A battery pack of 0.8 kg slides sideways into a bay of a robot that may roll over. The tray must hold it, keep it from shifting and let a hand draw it out. 50 a year, without mould costs.

Zero: X at the pack's middle, forward positive; Y at the bay's inner wall, outward; Z on the bay's floor.
- Pack: twelve cells in two rows by two, 130.8 mm long, 46.4 mm square over rounded corners of radius 11.7, with a groove 3 mm deep between the cells along each long side; centre at Y 30, Z 23.5.
- Bay: end walls at X −68 and +86, roof at Z 48. The floor, 5 mm thick, ends at Y 52. Each end wall has a window from Y 10 to 32 and from Z 11.5 to 33.5. Screw heads stand up to 4.6 mm out of the inner wall.
- The door's inner face is at Y 60 and its outer face at Y 66. Its frame ends at Z 1.5, and it is open below Z 20.5 over most of its length. A foam pad on it presses the pack inward.
- A socket up to Z 8 and wires up to Z 26.2 lie ahead of X 69.

The bay is 154 mm long and the pack 130.8 mm, with socket and wires in the front gap. So the tray closes round the pack, and a 3 mm shelf at Z 30 reaches over the wires to within 0.3 mm of the front wall. That stops it from sliding forward.

There is little height, so the cells sink into cradles in the 3 mm floor, to 0.3 mm above the bay's floor. Where less than about 1 mm would remain under them, the floor is cut open in 8 mm slots.

Three 1.6 mm walls hold the pack's ends and back. A rib on the back wall enters the groove between upper and lower cells; with the door's foam pressing inward, it holds the pack down in the tray when the robot rolls over. The tray itself is loose: it then drops 0.7 mm, until its walls meet the roof.

A lip drops 2.5 mm in front of the bay's floor and ends 0.3 mm short of the door. Two tabs with 18 × 7 mm holes give fingers a grip.

Sintered PA12 makes cradles, rib and shelf in one piece, without a mould.

The model, in FreeCAD:

```python
"""Left battery tray. Y counts from the robot's middle plane, so the bay's inner wall lies at Y 36; Z counts from the bay's floor."""

import FreeCAD as App
import Part
from FreeCAD import Vector

SIDE_Y = 30
SIDE_T = 6
SIDE_OUT_Y = SIDE_Y + SIDE_T
LOOP_H = 27.5
BAY_X, BAY_L, BAY_WALL_T, BAY_PLATE_T, BAY_FLOOR_T = 18, 170, 8, 2, 5
BAY_ROOF, BAY_FLOOR, BAY_EDGE_Y = LOOP_H - BAY_PLATE_T, BAY_FLOOR_T - LOOP_H, 88
FRAME_Y = 96
CELL_D, CELL_L, PACK_X, PACK_Y, TRAY_T, TRAY_WALL = 23, 43.6, 9, 66, 3, 1.6  # sub-C cells in their sleeve
PACK_L, PACK_W = 3 * CELL_L, 2 * CELL_D + 0.4
PACK_Z = BAY_FLOOR + 0.3 + PACK_W / 2
TRAY_DROP, TRAY_WINDOW, TRAY_STOP_Z, TRAY_RIB = 2.5, 8, 9, (2.5, 12)  # its lip hangs before the floor's edge


def slab(xs, ys, zs):
    """A block between two values on each axis."""
    return Part.makeBox(xs[1] - xs[0], ys[1] - ys[0], zs[1] - zs[0], Vector(xs[0], ys[0], zs[0]))


def about(size, centre=0):
    return centre - size / 2, centre + size / 2


def make_battery_tray():
    """The right one, with the pack's middle at X 0 and its front at -X; the left one is its mirror image. The pack lies in its cradles between three walls, which stand higher than the cells; a stop reaches to the front wall."""
    room, back, edge, lip = PACK_L + 0.6, PACK_Y - PACK_W / 2, FRAME_Y - 0.3, BAY_EDGE_Y + 0.3
    length, middle = room + 2 * TRAY_WALL, PACK_X - BAY_X
    profile = [(SIDE_OUT_Y + 0.3, 0), (lip, 0), (lip, -TRAY_DROP), (edge, -TRAY_DROP), (edge, TRAY_T - TRAY_DROP), (lip + TRAY_DROP, TRAY_T - TRAY_DROP), (lip, TRAY_T),
               (SIDE_OUT_Y + 0.3, TRAY_T)]
    points = [Vector(-length / 2, y, z) for y, z in profile]
    tray = Part.Face(Part.makePolygon(points + points[:1])).extrude(Vector(length, 0, 0))
    rib = slab(about(room), (back, back + TRAY_RIB[0]), about(TRAY_RIB[1], PACK_Z - BAY_FLOOR))  # lies between the rows of cells, and holds the pack down
    tray = tray.fuse(rib)

    cradles = []
    for y in about(CELL_D, PACK_Y):
        for z in about(CELL_D, PACK_Z - BAY_FLOOR):
            cradles.append(Part.makeCylinder(PACK_W / 2 - CELL_D / 2, room, Vector(-room / 2, y, z), Vector(1, 0, 0)))
        cradles.append(slab(about(room), about(TRAY_WINDOW, y), about(3 * CELL_D, PACK_Z - BAY_FLOOR)))
    for cradle in cradles:
        tray = tray.cut(cradle)

    walls = slab(about(length), (back - TRAY_WALL, PACK_Y + CELL_D - 4), (0, BAY_ROOF - BAY_FLOOR - 0.7))
    walls = walls.cut(slab(about(room), (back, edge), (-TRAY_T, 2 * LOOP_H)))
    stop = slab((middle - BAY_L / 2 + BAY_WALL_T + 0.3, -room / 2), (back - TRAY_WALL, PACK_Y + CELL_D - 4), about(TRAY_T, TRAY_STOP_Z - BAY_FLOOR))
    tray = tray.fuse(walls).fuse(stop).removeSplitter()

    for x in about(2 * BAY_X, middle):  # finger tabs
        ellipse = Part.Ellipse(Vector(x, edge, -TRAY_DROP), 15, 5)
        tab = Part.Face(Part.Wire(ellipse.toShape())).extrude(Vector(0, 0, TRAY_T))
        tray = tray.fuse(tab)
    tray = tray.removeSplitter()

    for x in about(2 * BAY_X, middle):  # a finger hooks into these
        y, z, r, half = edge - 1.2, -TRAY_DROP, 7 / 2, (18 - 7) / 2
        slot = Part.Wire([
            Part.LineSegment(Vector(x - half, y - r, z), Vector(x + half, y - r, z)).toShape(),
            Part.Arc(Vector(x + half, y - r, z), Vector(x + half + r, y, z), Vector(x + half, y + r, z)).toShape(),
            Part.LineSegment(Vector(x + half, y + r, z), Vector(x - half, y + r, z)).toShape(),
            Part.Arc(Vector(x - half, y + r, z), Vector(x - half - r, y, z), Vector(x - half, y - r, z)).toShape(),
        ])
        tray = tray.cut(Part.Face(slot).extrude(Vector(0, 0, TRAY_T)))
    return tray.removeSplitter()


result = make_battery_tray().mirror(Vector(0, 0, 0), Vector(1, 0, 0))
Part.show(result)
```
